- Connects an exoskeleton's knee to the standard prosthetic receiver above it.
- Datum: the pyramid's base, z = 0, positive up, 43 mm above the knee axis.
- Receiver: seats on a dome of 26 mm radius and 32 mm diameter. Four M8 set screws press at z = 10.5 on a four-sided pyramid: 12.5 mm wide at z = 4.5, flanks that lean outward by 10° as they rise, top at z = 15.
- Knee housing: a flat seat at z = -4.5, 32 mm fore and aft by 47.4 mm along the knee axis, with at least 11 mm of metal below it, but for one M3 hole that runs in from one end along the seat's centreline, 3 mm below it and 12.4 mm deep. It will be drilled to suit.
- The pyramid's flats must stand square to the knee axis, because the turning stops above work from them.
- Loads: 60 N m about the knee axis, 540 N down.
- Need: ten a year.

A threaded stud would tighten at any angle, and the flats have to be square to the knee axis. So the pyramid stands on its own plate, located by two 4 mm dowels 18 mm apart.

The plate fills the 4.5 mm available. Four countersunk M4 screws stand at ±10.7 mm fore and aft and ±18.4 mm along the axis, which places their heads just outside the 32 mm dome. When 60 N m tips the plate about its edge, the far pair pulls with 60,000 x 26.8 / (2 x (26.8² + 5.4²)) = 1.1 kN a screw.

The neck is the weak section. A 3.2 mm root radius leaves it 13.3 mm square. If it took all 60 N m alone it would see about 152 MPa, against some 275 MPa yield for titanium grade 2.

The dome is turned first. Plate and flanks are then milled, with the flanks located on the plate's edges. The dowel holes are reamed from the same edges, which keeps the flats square to the dowels.

CAD program (CadQuery, mm):

```python
"""Knee pyramid. The four-screw prosthetic pyramid on a plate. Two dowels set its flats square to the knee's axis, and 60 N m pulls on each screw of the far pair with 1.1 kN"""

import math
import cadquery as cq

CLEAR = {3: 3.4, 4: 4.5, 5: 5.5, 6: 6.6}
LEAD_IN = 0.5
DOWEL_FIT = 0.02  # a dowel's hole is reamed so much under where it is pressed, and over where it slips
DOME_D = 32
DOME_R = 26
PYRAMID = (12.5, 4.5, 15)
PYRAMID_SLOPE = 10
PYRAMID_BASE, PYRAMID_ROUND, PYRAMID_ROOT = 4.5, 21, (3.4, 3.2)  # the knee's own: its plate, its corners, and the height and radius of its root
PYRAMID_SCREWS, PYRAMID_DOWELS = [(x, y) for x in (-10.7, 10.7) for y in (-18.4, 18.4)], [(-9, 0), (9, 0)]
BLADES, BLADE_T, BLADE_GAP = 127, 0.17, 0.03  # a stack of blades inside the knee; with the parts beside it, it sets the plate's length
STACK = BLADES * BLADE_T + (BLADES + 1) * BLADE_GAP
KNEE_RACE = (44.45, 53.98, 4.76)  # thin-section bearing 1 3/4 x 2 1/8 x 3/16 inch
POLE_T = 5.6
POLE_GAP = 0.6
POLE_FACE = STACK / 2 + POLE_T
KNEE_HALF = POLE_FACE + POLE_GAP + KNEE_RACE[2]
BOSS_W = 32

DOME_CENTRE = -math.sqrt(DOME_R**2 - (DOME_D / 2) ** 2)

(neck, start, end), (root, blend), rim = PYRAMID, PYRAMID_ROOT, PYRAMID_ROUND / 2


def half(z):
    """Half the pyramid's width across its flats at a height."""
    return neck / 2 + (z - start) * math.tan(math.radians(PYRAMID_SLOPE))


def dome(r):
    """The dome's height at a radius."""
    return DOME_CENTRE + math.sqrt(DOME_R**2 - r**2)


# the dome and the round blank of the pyramid
middle = (DOME_D / 2 + rim) / 2
pyramid = (
    cq.Workplane("XZ")
    .lineTo(DOME_D / 2, 0)
    .threePointArc((middle, dome(middle)), (rim, dome(rim)))
    .lineTo(rim, end - LEAD_IN)
    .lineTo(rim - LEAD_IN, end)
    .lineTo(0, end)
    .close()
    .revolve(360, (0, 0, 0), (0, 1, 0))
)

# the four sloping flats, with a round at their root
flat = (
    cq.Workplane("XZ")
    .polyline([(half(root), root), (DOME_D, root), (DOME_D, end), (half(end), end)])
    .close()
    .extrude(rim, both=True)
    .edges("<X")
    .fillet(blend)
)
for k in range(4):
    pyramid = pyramid.cut(flat.rotate((0, 0, 0), (0, 0, 1), 90 * k))

# the plate and its countersunk screws
piece = (
    cq.Workplane("XY")
    .box(BOSS_W + 0.2, 2 * KNEE_HALF, PYRAMID_BASE, centered=(True, True, False))
    .translate((0, 0, -PYRAMID_BASE))
    .edges("|Z")
    .fillet(1)
    .copyWorkplane(cq.Workplane("XY"))
    .pushPoints(PYRAMID_SCREWS)
    .cskHole(CLEAR[4], 2.24 * 4, 90)  # ISO 10642 head
    .union(pyramid)
)

# blind reamed seats for the dowels, with the drilling beyond them
seat_d, seat_depth = 4 + DOWEL_FIT, 4.5
pilot_d, pilot_depth = seat_d - 0.2, 0.7
seat_end = seat_depth - PYRAMID_BASE
pilot_end = seat_end + pilot_depth
seat = (
    cq.Workplane("XZ")
    .polyline([
        (0, -PYRAMID_BASE),
        (seat_d / 2, -PYRAMID_BASE),
        (seat_d / 2, seat_end),
        (pilot_d / 2, seat_end),
        (pilot_d / 2, pilot_end),
        (0, pilot_end + pilot_d / 2 * math.tan(math.radians(20))),
    ])
    .close()
    .revolve(360, (0, 0, 0), (0, 1, 0))
)
for x, y in PYRAMID_DOWELS:
    piece = piece.cut(seat.translate((x, y, 0)))

result = piece
```
